A spray nozzle hangs under each motor of our drone, and this piece carries it and brings it the liquid. Above, a metal foot has a 14.1 mm socket, 12 mm deep, with an 11 mm way beyond it. Below, the bought nozzle has a 14.1 mm socket of the same depth. The two mouths face each other, 112 mm apart.

Inside there is pesticide mix at up to 4.5 bar. Outside, people will take hold of the nozzle when they fold the arm: allow 50 N sideways at its tip, 189 mm below the foot's mouth. Nothing may leak at either socket. The yearly number is 1,200.

The distance and both sockets give a tube of 14 mm and 112 + 2 x 12 = 136 mm. What remains open is what it is made of and how thick it is.

It is 6061-T6 tube, sawn to length, tumbled and anodised against the mix. It needs no threads: both ends are bonded in their sockets, where 0.05 mm all round is left for adhesive, and the bond seals as well.

The wall is 1.5 mm. Pressure hardly counts, since 0.45 MPa x 11 mm / (2 x 1.5 mm) is under 2 MPa. The hand on the nozzle decides: 50 N x 189 mm over 167 mm³ gives 57 MPa at the foot's mouth, about a quarter of yield. That wall also makes the bore 11 mm, the same as the way in the foot, so the liquid meets no step there; only in the nozzle does its way narrow, to 6 mm.

CAD program (CadQuery, mm):

```python
"""Stalk tube. z points down, from the foot's upper face; the foot's mouth is at z = 34."""

import cadquery as cq

STALK_D = 14
STALK_WALL = 1.5
STALK_FROM = 22
STALK_TO = 158

inside = STALK_D - 2 * STALK_WALL
outside = STALK_D
length = STALK_TO - STALK_FROM
start = STALK_FROM

result = (
    cq.Workplane("XY", origin=(0, 0, start))
    .circle(outside / 2)
    .circle(inside / 2)
    .extrude(length)
)
```
